On a small camera dolly the camera (up to 0.77 kg) is screwed onto an upright 1/4"-20 stud and must then be locked so that it can't turn. The part that locks it works on the same stud, by finger, and carries a rubber pad 21 mm across and 0.5 mm thick against the camera. Measured down from the camera's base, the thread ends at 5.4 mm, a fixed ring with a 10.8 mm mouth starts at 8.2 mm and the housing's top lies at 8.9 mm. The stud tilts 20° about a point 17 mm down without anything touching, and the part must back off by 4 mm to free the camera. Yearly need: 10,000.

This is a thin lock nut, run up the stud against the camera. I die-cast it in zinc with a small cored hole, then drill and tap it, since a 3.9 mm length of thread in plastic would wear with daily use.

The disc is 23 mm across, to carry the 21 mm pad, with 24 shallow flutes for the fingers. Its rim is only 1.5 mm high. Below that it tapers to 8.4 mm, for two reasons:

- At 20° of tilt the rim's lower edge stays about 2 mm above the level of the housing's top.
- The narrow end dips into the ring's mouth, so the disc can drop 4.4 mm from the camera.

It is painted with the thread masked, so the paint doesn't tighten the fit.

The model, in CadQuery:

```python
"""Camera disc. A thin lock nut on the stud, which is run up against the camera.
z = 0 is its narrow lower end, 4.4 below the camera's base, and z points up to the camera.
DISC_H (that lower end) and SEAT_H (the camera's base) are heights above the point that the stud tilts about."""

import cadquery as cq

DISC_H = 12.6
SEAT_H, SEAT_R, SEAT_FLUTES = 17, 11.5, 24
PAD_T = 0.5
STUD_D = 6.35

top = SEAT_H - PAD_T - DISC_H
seat = (
    cq.Workplane("XZ")
    .polyline([(STUD_D / 2, 0), (4.2, 0), (4.4, 0.4), (SEAT_R, top - 1.5), (SEAT_R, top), (STUD_D / 2, top)])
    .close()
    .revolve(360, (0, 0, 0), (0, 1, 0))
)
flutes = (
    cq.Workplane("XY")
    .polarArray(SEAT_R + 0.3, 180 / SEAT_FLUTES, 360, SEAT_FLUTES)
    .circle(0.7)
    .extrude(top + 1)
)

result = seat.cut(flutes)
```
